A motor winding makes about 34 W at full load, and that heat should reach the aluminium housing, not the gears inside the stator. Design what fills the gap between the two. The temperature step across it should stay under 15 K.

Datum: the motor's axis, with x toward the winding's lead block. The winding ends in a flat potted crown, 53.6 inside and 67.6 outside. Opposite lies the floor of a round recess in the housing, 67.8 across. Twelve holes open in that floor: eight of 2.5 on a 56 circle and four of 3 on a 60 circle. Their screws and dowels end 1.5 short of it. The faces are parallel, 1.2 apart when the stator is home, and either may be off by a tenth. A steel sleeve 50.4 across stands inside. The lead block, 9.6 wide, rises through the gap from the crown along +x, across nearly the crown's whole width.

The part is laid in by hand before the stator is pressed up and bonded, and is never reached again. We build 1,000 joints a year, with one in each.

Paste could run out over the years, and a hard spacer would touch only at high spots. A soft silicone sheet of 3 W/m K takes up the tenths and insulates as well.

I take it 1.5 thick, so the 1.2 gap squeezes it by a fifth. The ring is 54 inside and 67 outside, almost the crown's full width. Less the opening for the lead block, that is about 1,160 mm², and the holes in the floor take about 65 of it. The resistance is 0.0012 / (3 × 0.001095) = 0.365 K/W, and 34 W makes a step of 12.4 K. With both faces off by a tenth the gap is 1.4 and the step 14.5 K, still under 15.

Squeezed silicone has to go somewhere: there is 0.4 beyond the outer edge and 1.8 toward the sleeve. The opening is 11 wide, which leaves 0.7 on each side of the block. Its corners are rounded to 1.8, so a bent steel-rule knife can cut the outline in one stroke.

The part in CadQuery (millimetres):

```python
"""Stator pad."""

import cadquery as cq

BODY_R = 45
STATOR_PAD, STATOR_PAD_GAP = (54, 67, 1.5), 11  # 3 W/m K, squeezed to 1.2 between crown and housing: 0.365 K/W from the winding to the housing
PAD_CORNER = 1.8


gap = cq.Workplane("XY").box(BODY_R, STATOR_PAD_GAP, STATOR_PAD[2], centered=(False, True, False))

pad = (
    cq.Workplane("XY")
    .circle(STATOR_PAD[1] / 2)
    .circle(STATOR_PAD[0] / 2)
    .extrude(STATOR_PAD[2])
    .cut(gap)
    .edges("|Z")
    .fillet(PAD_CORNER)
)

result = pad
```
